- The upright of a robot's lift. It carries two rails on which a carriage with torso and arms runs.
- Datum: the ball screw's axis, at the top of the foot plate; y points back, z up.
- Two size-20 rails, 800 mm long, at x ±62, from z 184. Their seats are at y +7. M5 holes at 60 mm pitch, the first 10 mm from the rail's end, with 11 mm of screw beyond the rail.
- The nut's bracket travels along the screw: 66 mm wide, reaching to y +24.
- The head plate's underside is at z 991.
- Sheet covers bear on both sides, 229 mm apart. The rear cover's inside is at y +38.5. M4 screws hold them from the sides at z 124, 414 and 964: the front cover's at y -12, the rear cover's at y +13. A guard on each side has two more at y -12, z 245 and 322.
- Two limit switches beside the rails, on the face of their seats. M3 screws, 7 mm deep, at x -95, z 205 and 217, and at x +95, z 951 and 963.
- Load: 260 N m forwards through blocks 190 mm apart, their middle up to z 834. Lean below 0.3°.
- Needed: 50 a year.

The same section is wanted over the full 991 mm: two rail seats, a recess for the nut and two side faces. That is an extrusion, in 6063-T6, sawn, then milled, drilled, tapped and anodised. As extruded, such a length may bow by over a millimetre, and the blocks would bind on their rails. So the die leaves 2 mm on the rail seats, and both are milled in one clamping. The ends are milled square to them: 0.1 mm out over the 56 mm depth of the foot would put the head 0.1 x 991 / 56 = 1.8 mm out of line with the screw.

The recess is 72 mm wide and ends at y +29, so the bracket has 3 mm beside it and 5 mm behind. Behind the screw an 8 mm web joins the halves. The wall under each rail is 11 mm, so the M5 screws hold over their full length, and a hollow behind it saves weight.

Flanges 8 mm thick run forward along both sides. They carry the front cover and the guards, and deepen the section to 56 mm. The second moment is about 716,000 mm⁴, so 260 N m gives 260,000 x 39 / 716,000 = 14 MPa, before the screw holes. The lean at the upper blocks is 260,000 x 834 / (69,500 x 716,000) = 0.0044 rad, or 0.25°, with the rails' stiffness left out.

Six M8 threads hold the foot and four M6 the head.

The part in CadQuery (millimetres):

```python
"""Spine. z = 0 is the top of the foot plate, but the ball screw's axis lies at y = 125.
The heights of screws and switches are listed from the floor; down takes off the 446 mm to the foot plate's top."""

import cadquery as cq

PITCH = {2: 0.4, 2.5: 0.45, 3: 0.5, 4: 0.7, 5: 0.8, 6: 1, 8: 1.25, 10: 1.5, 12: 1.75}


def grid(us, vs):
    return [(u, v) for u in us for v in vs]


def both(value):
    return -value, value


def mirrored(points):
    """A whole outline from its half on the side of positive u."""
    return [*points, *[(-p[0], *p[1:]) for p in reversed(points)]]


def holes(plane, origin, points, d, depth):
    """Cutters for round holes; a negative depth runs against the plane's normal."""
    return cq.Workplane(plane, origin=origin).pushPoints(points).circle(d / 2).extrude(depth)


def tapped(thread, engaged):
    """The depth of blind threads, drilled four pitches past the screw's tip."""
    return engaged + 4 * PITCH[thread]


FRAME_Z = 434
FRAME_T = 12
FRAME_TOP = FRAME_Z + FRAME_T
COLUMN_W = 232
COLUMN_T = 1.5
COLUMN_TOP = 1437
GUARD_Z = (676, 783)
SPINE_X, SPINE_Y, RAIL_X, RAIL_Z, RAIL_PITCH = COLUMN_W / 2 - COLUMN_T, (132, 162), 62, (630, 1430), 60
SPINE_L = COLUMN_TOP - FRAME_TOP
# x, y and corner radius
SPINE = [(36, 154, 3), (36, SPINE_Y[0], 2), (SPINE_X - 8, SPINE_Y[0], 3), (SPINE_X - 8, 106, 1), (SPINE_X, 106, 1), (SPINE_X, 146, 4), (SPINE_X - 16, SPINE_Y[1], 4)]
SPINE_VOID = [(53, 143), (86, 143), (86, 155), (53, 155)]
SPINE_SCREWS = [(-44.5, 140), (44.5, 140), (-44.5, 154), (44.5, 154), (-98, 143), (98, 143)]
RAIL_SCREWS = [RAIL_Z[0] + 10 + RAIL_PITCH * k for k in range(14)]
FRONT_SCREW_Y, REAR_SCREW_Y, COVER_SCREW_Z = 113, 138, (570, 860, 1410)
LIMIT_SCREWS = [(-95, 651), (-95, 651 + 12), (95, 1409), (95, 1409 - 12)]  # the limit switches' screws
GUARD_SCREW_Z = (GUARD_Z[0] + 15, GUARD_Z[1] - 15)


def down(points):
    return [(u, z - FRAME_TOP) for u, z in points]


spine = cq.Workplane("XY").polyline([(x, y) for x, y, r in mirrored(SPINE)]).close().extrude(SPINE_L)
for radius in (1, 2, 3, 4):
    corners = [(x, y) for x, y, r in SPINE if r == radius]
    spine = (
        spine.edges("|Z")
        .filter(lambda e: any(abs(abs(e.Center().x) - x) < 0.01 and abs(e.Center().y - y) < 0.01 for x, y in corners))
        .fillet(radius)
    )

void = cq.Workplane("XY").polyline(SPINE_VOID).close().extrude(SPINE_L).edges("|Z").fillet(3)
spine = spine.cut(void).cut(void.mirror("YZ"))

# end screws
spine = spine.cut(holes("XY", (0, 0, 0), SPINE_SCREWS, 8, tapped(8, 18)))
spine = spine.cut(holes("XY", (0, 0, SPINE_L), SPINE_SCREWS[2:], 6, -tapped(6, 13)))

# rails and limit switches
front = (0, SPINE_Y[0], 0)
spine = spine.cut(holes("XZ", front, down(grid(both(RAIL_X), RAIL_SCREWS)), 5, -11))
spine = spine.cut(holes("XZ", front, down(LIMIT_SCREWS), 3, -tapped(3, 7)))

# covers and guard
for sign in both(1):
    side = (sign * SPINE_X, 0, 0)
    spine = spine.cut(holes("YZ", side, down(grid([FRONT_SCREW_Y], COVER_SCREW_Z + GUARD_SCREW_Z)), 4, -sign * 8))
    spine = spine.cut(holes("YZ", side, down(grid([REAR_SCREW_Y], COVER_SCREW_Z)), 4, -sign * tapped(4, 7)))

result = spine
```
